One shape must carry a rotor at any corner of a quadcopter. From the pin's axis, x runs outward and z up. The pin's bush is 9 mm across, between bulkhead faces at z 20.5 and −24.3. A jaw from x −73 to −88 takes a tongue 9 thick and 13 high, centred on z 0. The motor's axis is at x 249 and its base at z −6; its can is 42 mm across, and its shaft, with an 8 mm clip, ends 2.5 mm below the base. Four M3 screws on a 25 mm circle, at 45° to x, have 6 x 5 mm sleeves and 9 mm washers, and three air inlets lie at radius 13.5, one outward and one to each side. A carbon tube, 18 x 15 and 196 long, with its plies at 45°, starts at x 24, z −10.5, rises 4° and stiffens the arm, above all against twist. Three 2.2 mm leads run through it and leave downward at x 11.5. Thrust is 26 N. It flies in rain. We make 240 a year without moulds, in a chamber of 200 x 250 x 330 mm.

A hollow shape with a cup, a boss and inner ways, and no mould, points to sintered PA12. The arm is 360 mm long, so it lies in the chamber leaning at 62°, about 320 mm high. It is symmetrical from side to side and fits every corner.

The carbon tube shares the bending with the nylon, but could bear it alone: 26 N x 203 mm on 296 mm³ is 18 MPa, which is little even for plies at 45°. The nylon is therefore only a 1.8 mm skin from x 46 to 186, with solid ends where the tube is bonded in an 18.3 mm seat. The tube's slope lets it slide in over the cup's floor, and loose powder leaves by the same seat.

The cup's bore of 44.5 mm clears the can by 1.25. Its floor is 5 mm thick under the screws, so the metal sleeves carry the clamping. Three 5.5 mm vents feed the motor's inlets. A 7 mm way leads the cables out, in an elbow that turns down over a lip of 3 mm radius. A straight hole with a round pocket of 5 mm radius for the bend would leave a nearly square edge at x 15, z −17.9 and a blunter one at x 17.7, z −16.3, and both can chafe the cables. The three leads together are 4.7 mm across, and so have 2.3 mm to spare in the elbow. A forked lug hangs beside the cup; no neighbour uses it, so it can be left off. The model below still has the lug.

The model, in CadQuery:

```python
"""Arm. One arm serves all four corners. It is drawn along x, and then leant as it lies in the powder bed."""

import math
import cadquery as cq

ARM_L = 249
ARM_ROWS = [  # along the arm, half thickness, underside, top, fullness
    (-72, 5.2, -7.2, 7.4, 3.2), (-48, 6.5, -9, 9, 2.8), (-22, 8, -15.5, 14, 2.6), (0, 9.3, -22, 19, 2.8), (22, 10.4, -23, 20, 3),
    (67, 11.8, -22.5, 17, 2.7), (148, 11.5, -17.5, 11.5, 2.7), (192, 12, -14, 12, 3), (210, 14.5, -13, 13.5, 3.5), (226, 19, -12.3, 15.5, 4.2), (246, 23.8, -11.5, 14, 5)]
ARM_WALL, HOLLOW_FROM, HOLLOW_TO = 1.8, 46, 186
SPAR_BORE = 15
SPAR_SEAT = 18.3
SPAR_FROM = 24
SPAR_Z = -10.5
SPAR_RISE = 4
ARM_LEAN = 62  # the arm fits the powder bed on its diagonal
TONGUE_FROM, TONGUE_T, TONGUE_H = -86, 9, 13
ROOT_D = 13
ROOT_LOW = -23.5
ROOT_HIGH = 20.5
CUP_D, CUP_BORE, CUP_BOTTOM, CUP_FLOOR, CUP_FOOT, CUP_BEVEL = 49, 44.5, -12.5, -6, 35, 6
CUP_SCREW_T, CUP_VENT, VENT_R = 5, 5.5, 13.5  # floor under the motor's screws; vents under its air inlets
SLEEVE_HOLE = 6.3
MOTOR_WASHER_D = 9
CUP_RIM = ((-30, 16), (0, 11.5), (25, -1))  # the rim falls toward the tip
LUG_X, LUG_T, LUG_W, LUG_LOW, LUG_FORK, LUG_NECK = 219, 7, 11, -30, 3, 5
LEAD_X = 11.5
LEAD_HOLE = 7
LEAD_LIP, LEAD_DROP = 3, 2.5  # the leads turn down over a lip of this radius; their elbow ends so far below the spar's root end
BUSH_HOLE = 9.1
MOTOR_H = 44
MOTOR_PCD = 25
MOTOR_BEARING_D = 11


def sin(degrees):
    return math.sin(math.radians(degrees))


def cos(degrees):
    return math.cos(math.radians(degrees))


def circle_of(pcd, start=45):
    return [(pcd / 2 * cos(start + 90 * k), pcd / 2 * sin(start + 90 * k)) for k in range(4)]


def oval(x, half, low, high, fullness):
    """An arm's section at x; fullness 2 is an ellipse, 4 nearly square."""
    mid, edges = (low + high) / 2, []
    for rise in (high - mid, low - mid):
        turns = [k * math.pi / 400 for k in range(401)]
        fine = [cq.Vector(x, half * math.copysign(abs(math.cos(t)) ** (2 / fullness), math.cos(t)), mid + rise * (math.sin(t) ** (2 / fullness) if 0 < k < 400 else 0)) for k, t in enumerate(turns)]
        run = [0]
        for a, b in zip(fine, fine[1:]):
            run.append(run[-1] + (b - a).Length)
        spots = [(sum(r <= s for r in run) - 1, s) for s in (run[-1] * k / 12 for k in range(1, 12))]
        points = [fine[0], *(fine[i] + (fine[i + 1] - fine[i]) * ((s - run[i]) / (run[i + 1] - run[i])) for i, s in spots), fine[-1]]
        ways = [cq.Vector(0, 0, way * math.copysign(run[-1] / 12, rise)) for way in (1, -1)]
        edges.append(cq.Edge.makeSpline(points, tangents=ways, parameters=list(range(13)), scale=False))
    return cq.Wire.assembleEdges(edges)


def faired(rows, x):
    """The row at x, on curves that pass through the given rows and never overshoot them."""
    rates = [[(v - u) / (b[0] - a[0]) for u, v in zip(a, b)] for a, b in zip(rows, rows[1:])]
    slopes = [rates[0], *([2 * p * q / (p + q) if p * q > 0 else 0 for p, q in zip(a, b)] for a, b in zip(rates, rates[1:])), rates[-1]]
    k = min(sum(r[0] <= x for r in rows), len(rows) - 1) - 1
    h = rows[k + 1][0] - rows[k][0]
    t = (x - rows[k][0]) / h
    return [(1 + 2 * t) * (1 - t) ** 2 * a + t * (1 - t) ** 2 * h * p + t * t * (3 - 2 * t) * b + t * t * (t - 1) * h * q for a, b, p, q in zip(rows[k], rows[k + 1], slopes[k], slopes[k + 1])]


def arm_sections(start, end, count, wall=0):
    rows = [faired(ARM_ROWS, start + (end - start) * k / (count - 1)) for k in range(count)]
    return [oval(x, half - wall, low + wall, high - wall, fullness) for x, half, low, high, fullness in rows]


def arm_lug():
    """The forked lug beside the motor cup: two round fingers on a waisted neck."""
    root = CUP_BOTTOM + 3
    neck = (
        cq.Workplane("XZ")
        .polyline([(-LUG_NECK / 2, LUG_LOW + LUG_T), (LUG_NECK / 2, LUG_LOW + LUG_T), (LUG_NECK / 2, CUP_BOTTOM - 4), (LUG_T / 2 + 1, CUP_BOTTOM), (LUG_T / 2 + 1, root),
                   (-LUG_T - 2, root), (-LUG_NECK / 2, CUP_BOTTOM - 4)])
        .close()
        .extrude(LUG_W / 2, both=True)
    )
    tip = cq.Workplane("XZ", origin=(0, 0, LUG_LOW + LUG_T)).ellipse(LUG_T / 2, LUG_T).extrude(LUG_W / 2, both=True)
    slot = cq.Workplane("YZ", origin=(0, 0, LUG_LOW)).slot2D(4 * LUG_FORK, LUG_FORK, 90).extrude(3 * LUG_T, both=True)
    fork = (
        cq.Workplane("XY")
        .box(4 * LUG_T, LUG_W, root - LUG_LOW, centered=(True, True, False))
        .translate((0, 0, LUG_LOW))
        .cut(slot)
        .edges("|X")
        .edges("<Z")
        .fillet(1.5)
    )
    return neck.union(tip).intersect(fork)


def spar_place():
    """The spar's root end in the arm; z runs along it toward the motor."""
    return cq.Plane(origin=(SPAR_FROM, 0, SPAR_Z), xDir=(0, 1, 0), normal=(cos(SPAR_RISE), 0, sin(SPAR_RISE)))


def lead_way():
    """The middle of the leads' way: up from the underside, and round an elbow toward the spar."""
    level, bend = SPAR_Z - LEAD_DROP, LEAD_LIP + LEAD_HOLE / 2
    cut = bend * (1 - cos(45))
    return (
        cq.Workplane("XZ")
        .moveTo(LEAD_X, ROOT_LOW - 1)
        .lineTo(LEAD_X, level - bend)
        .threePointArc((LEAD_X + cut, level - cut), (LEAD_X + bend, level))
        .lineTo(SPAR_FROM, level)
        .wire()
        .val()
    )


# motor cup
arm = (
    cq.Workplane("XZ", origin=(ARM_L, 0, CUP_BOTTOM))
    .polyline([(0, 0), (CUP_FOOT / 2, 0), (CUP_D / 2, CUP_BEVEL), (CUP_D / 2, CUP_D), (0, CUP_D)])
    .close()
    .revolve(360, (0, 0, 0), (0, 1, 0))
    .edges("%CIRCLE")
    .edges(">>Z[1]")
    .fillet(3)
)
arm = arm.union(cq.Workplane(obj=cq.Solid.makeLoft(arm_sections(ARM_ROWS[0][0], ARM_ROWS[-1][0], 28))))

rim = [(ARM_L + x, z) for x, z in CUP_RIM]
arm = arm.cut(
    cq.Workplane("XZ")
    .moveTo(*rim[0])
    .threePointArc(rim[1], rim[2])
    .lineTo(rim[-1][0], CUP_D)
    .lineTo(rim[0][0], CUP_D)
    .close()
    .extrude(CUP_D, both=True)
)

# tongue for the bulkhead's jaw
tongue = (
    cq.Workplane("YZ", origin=(TONGUE_FROM, 0, 0))
    .rect(TONGUE_T, TONGUE_H)
    .extrude(ARM_ROWS[0][0] - TONGUE_FROM + 4)
    .edges("|X")
    .fillet(2)
)
arm = arm.union(tongue).union(arm_lug().translate((LUG_X, 0, 0)))
arm = arm.cut(cq.Workplane(obj=cq.Solid.makeLoft(arm_sections(HOLLOW_FROM, HOLLOW_TO, 11, ARM_WALL))))

# the spar is bonded into the solid root and neck, against a shoulder
spar = spar_place()
arm = arm.cut(cq.Workplane(spar).circle(SPAR_SEAT / 2).extrude(ARM_L + CUP_D))
arm = arm.cut(cq.Workplane(obj=cq.Solid.makeCone(SPAR_BORE / 2, LEAD_HOLE / 2, SPAR_FROM - LEAD_X, spar.origin, spar.zDir * -1)))

# boss for the bush
arm = arm.union(cq.Workplane("XY", origin=(0, 0, ROOT_LOW)).circle(ROOT_D / 2).extrude(ROOT_HIGH - ROOT_LOW))
arm = arm.cut(cq.Workplane("XY", origin=(0, 0, ROOT_LOW)).circle(BUSH_HOLE / 2).extrude(ROOT_HIGH - ROOT_LOW))

floor = (ARM_L, 0, CUP_FLOOR)
arm = (
    arm.cut(cq.Workplane("XY", origin=floor).circle(CUP_BORE / 2).extrude(MOTOR_H))
    .cut(cq.Workplane("XY", origin=floor).circle(MOTOR_BEARING_D / 2).extrude(MOTOR_H / 2, both=True))  # clears the shaft's clip, and drains the cup
    .cut(cq.Workplane("XY", origin=floor).pushPoints(circle_of(MOTOR_PCD)).circle(SLEEVE_HOLE / 2).extrude(MOTOR_H / 2, both=True))
    .cut(
        cq.Workplane("XY", origin=(ARM_L, 0, CUP_FLOOR - CUP_SCREW_T))
        .pushPoints(circle_of(MOTOR_PCD))
        .circle(MOTOR_WASHER_D / 2 + 0.3)
        .extrude(-10)
    )
    .cut(cq.Workplane("XY", origin=floor).polarArray(VENT_R, -90, 180, 3).circle(CUP_VENT / 2).extrude(MOTOR_H / 2, both=True))
)

# way for the leads, with no edge where they turn down
arm = arm.cut(cq.Workplane("XY", origin=(LEAD_X, 0, ROOT_LOW - 1)).circle(LEAD_HOLE / 2).sweep(lead_way()))

result = arm.rotate((0, 0, 0), (0, 1, 0), -ARM_LEAN).rotate((0, 0, 0), (0, 0, 1), 90)
```
